- Keeps water and spray out of the box that holds a drone's battery connector and power board.
- Datum: box centre; x across, y forward.
- Lid: flat plastic plate, 190 x 140 mm, which carries the gasket.
- Box: rim 188 x 138 mm outside, with a wall of 2.5 mm at the sides, 2.2 mm in front and 2.1 mm behind. Four 4.6 mm posts at (±89, ±64) hold the lid 2 mm above the rim.
- Connector: 84 x 22 mm with 3 mm corners, centred at (0, -48). It rises through the lid and must be sealed all round as well.
- The lid is thin, and only its corners are screwed, so the sealing pressure must stay low.
- Rain and hosing from above; the lid is opened for repair.
- 20,000 a year.

Rim and connector both need a seal, and the lid can't press hard. Solid rubber would bow it between the corner screws, so I choose closed-cell EPDM foam, 3 mm thick. The posts stop it at 2 mm, a squeeze of a third, however hard the screws are driven.

Two narrow frames would be fiddly to place. One sheet over the whole 190 x 140 mm lid seals both, and lies straight by itself when it is glued on. It overhangs the rim by 1 mm on each side, so a small offset does no harm.

The opening for the connector is 82.4 x 20.4 mm, 1.6 mm smaller than the connector each way. The foam is stretched round it and seals against its sides. Four 4.6 mm holes fit the posts. A steel-rule die cuts everything in one stroke.

The model, in FreeCAD:

```python
"""Lid gasket. Lines the whole lid, and is stretched round the battery socket."""

import FreeCAD as App
import Part
from FreeCAD import Vector


def four(x, y):
    return [(x, y), (-x, y), (-x, -y), (x, -y)]


GASKET_T = 3
BOX_W = 188
BOX_D = 138
LID, LID_SCREWS, LID_STOP_D = (BOX_W + 2, BOX_D + 2), four(89, 64), 4.6
POWER_BOARD_Y = -18
SOCKET = (84, 22)
SOCKET_Y = -30


def oblong(long, wide, thick, radius, at=(0, 0)):
    x, y = at
    box = Part.makeBox(long, wide, thick, Vector(x - long / 2, y - wide / 2, 0))
    corners = [e for e in box.Edges if abs(e.CenterOfMass.z - thick / 2) < 1e-6]
    return box.makeFillet(radius, corners)


def plate(long, wide, thick, radius, holes, d):
    part = oblong(long, wide, thick, radius)
    return part.cut([Part.makeCylinder(d / 2, thick, Vector(x, y, 0)) for x, y in holes])


LID_SOCKET = (0, POWER_BOARD_Y + SOCKET_Y)

part = plate(*LID, GASKET_T, 4, LID_SCREWS, LID_STOP_D)
part = part.cut(oblong(SOCKET[0] - 1.6, SOCKET[1] - 1.6, GASKET_T, 2.2, LID_SOCKET))

result = part
Part.show(result)
```
